A folding propeller blade swings on this pivot, which must hold it against a spin pull of 5.9 kN. Heights count from the top of the hub's lower plate: that plate is 5 mm thick, with a 12 mm reamed hole and a recess 15 mm across and 1.5 mm deep in its underside; an upper plate, 3 mm thick with a 9 mm reamed hole, has its underside at 15.7 mm and is held down by an M6 screw and washer. The blade's bush, 12 mm in bore and 12 mm high, is centred at 7 mm. Rain and soot reach everything, and 800 are needed a year.

The pull would bend a post held at one end only, so this one is held in both plates. It is turned from stainless 303, which cuts well and needs no coating under a moving bush.

From below: a flange 14.6 mm across sits in the recess, so the post can't be drawn up through the plate. A 12.04 mm seat presses into the 12 mm hole. The bearing length is 11.96 mm, free in the bush. An 8.96 mm spigot enters the upper plate, and its shoulder at 15.7 mm sets the plates' distance. It ends 0.3 mm below the upper plate's top, so the screw clamps the plate and not the post.

The M6 thread runs right through. Bending is about 19 N·m over 157 mm³, or 120 MPa. The spigot takes some 2.7 kN on 35 mm², 78 MPa in shear.

The model, in CadQuery:

```python
"""Blade post. Steel, in double shear between the hub's lower and upper plates: a blade pulls 5.9 kN at 3400 rpm. The lower plate's top is at z = 98."""

import cadquery as cq

BELL_TOP = 93
POST_D = 11.96
ROOT_T = 12
HUB_T = 5
TOP_PLATE_T = 3
POST_FOOT = 12
POST_FLANGE = (15, 1.5)
POST_SPIGOT = 9
SLIP_T = 1
SHIM_T = 0.5
SPRING_GAP = 1.2
HUB_TOP = BELL_TOP + HUB_T
POST_TOP = HUB_TOP + ROOT_T + 2 * SLIP_T + SHIM_T + SPRING_GAP


def turned(profile):
    """A profile of radii and heights, revolved about z."""
    return cq.Workplane("XZ").polyline(profile).close().revolve(360, (0, 0), (0, 1))


POST_SEAT, POST_END = BELL_TOP + POST_FLANGE[1], POST_TOP + TOP_PLATE_T - 0.3
POST_OUTSIDE = [(POST_SPIGOT / 2 - 0.32, POST_END), (POST_SPIGOT / 2 - 0.02, POST_END - 0.3), (POST_SPIGOT / 2 - 0.02, POST_TOP), (POST_D / 2 - 0.2, POST_TOP), (POST_D / 2, POST_TOP - 0.2), (POST_D / 2, HUB_TOP),
                (POST_FOOT / 2 + 0.02, HUB_TOP - 0.3), (POST_FOOT / 2 + 0.02, POST_SEAT), (POST_FLANGE[0] / 2 - 0.2, POST_SEAT), (POST_FLANGE[0] / 2 - 0.2, BELL_TOP + 0.1)]

result = turned([(3, POST_END), *POST_OUTSIDE, (3, POST_OUTSIDE[-1][1])])
```
